- Spreads a table leg's 19.6 kN over a concrete floor that allows 5 MPa.
- Datum: the floor and the spindle's axis. The spindle ends in a ball of R12, centred 26 up. A 12 mm pin goes on down from it to 1.5 above the floor.
- On the pin, a washer 24 across has its upper face at 7, with a circlip under it. They must catch the disc when the table is lifted.
- The spindle turns in this part during levelling, while this part stays still. It must also tilt 4 degrees for uneven floors.
- Spanner flats start at 28; keep below them.
- Wet or dusty floors, with grease in the joint.
- 1,200 needed each year.

Floor pressure sets the diameter. A 90 mm disc, less its edge break and a 30 mm recess, stands on about 5,510 mm², which gives 3.6 MPa.

All its surfaces are round and reachable from one end or the other, so it is turned from free-cutting bar in two chuckings, then zinc plated.

The seat is an R13 arc that touches the R12 ball on a ring 19.7 across, 55 degrees from the axis. The contact thus stays clear of the seat's upper and lower edges.

A 16 mm hole leaves 2 round the pin. The recess, 30 wide and 8.5 high, takes washer and circlip with room to tilt. Together they allow 6 degrees.

The rim is 8 high and slopes up to a 48 mm boss, which surrounds the seat and ends at 25, 3 below the flats. The boss has a small shoulder at 17, and the outer corners are rounded to R1.5.

The model, in OpenSCAD:

```openscad
// Foot disc.

$fn = 180;

THREAD_D = 24;
BALL_Z = 26;
SEAT_R = 13;
SEAT_ANGLE = 55;  // the seat's arc touches the ball this many degrees from the axis, clear of both edges
DISC_D = 90;
RIM_H = 8;
BOSS_D = 48;
BOSS_Z = 11;
BOSS_TOP_D = 40;
DISC_H = 25;
STEP_Z = 17;  // the shoulder halfway up the boss
STEP_W = 3;
STEP_RISE = 1;
BOSS_R = 1.5;
PIN_HOLE = 16;
RECESS_D = 30;
RECESS_H = 8.5;
BREAK = 0.5;

eps = 0.01;

// Rounds the outer and inner corners of a profile.
module round_corners(r) {
    offset(r = r) offset(delta = -r)
        offset(r = -r) offset(delta = r)
            children();
}

// Runs below z = 0 so that only the rim and boss corners keep their rounding.
module outline() {
    round_corners(BOSS_R)
        polygon([
            [0, -2 * BOSS_R],
            [DISC_D / 2, -2 * BOSS_R],
            [DISC_D / 2, RIM_H],
            [BOSS_D / 2, BOSS_Z],
            [BOSS_D / 2, STEP_Z],
            [BOSS_D / 2 - STEP_W, STEP_Z + STEP_RISE],
            [BOSS_TOP_D / 2, DISC_H],
            [0, DISC_H]
        ]);
}

// Flat underside and the broken edge around it.
module underside() {
    h = DISC_H + 1;
    polygon([
        [0, 0],
        [DISC_D / 2 - BREAK, 0],
        [DISC_D / 2 - BREAK + h, h],
        [0, h]
    ]);
}

module section() {
    difference() {
        intersection() {
            outline();
            underside();
        }

        // pin hole
        translate([-eps, -eps])
            square([PIN_HOLE / 2 + eps, DISC_H + 2 * eps]);

        // recess
        translate([-eps, -eps])
            square([RECESS_D / 2 + eps, RECESS_H + eps]);

        // ball seat
        translate([0, BALL_Z])
            rotate(SEAT_ANGLE)
                translate([0, SEAT_R - THREAD_D / 2])
                    circle(r = SEAT_R);
    }
}

rotate_extrude()
    section();
```
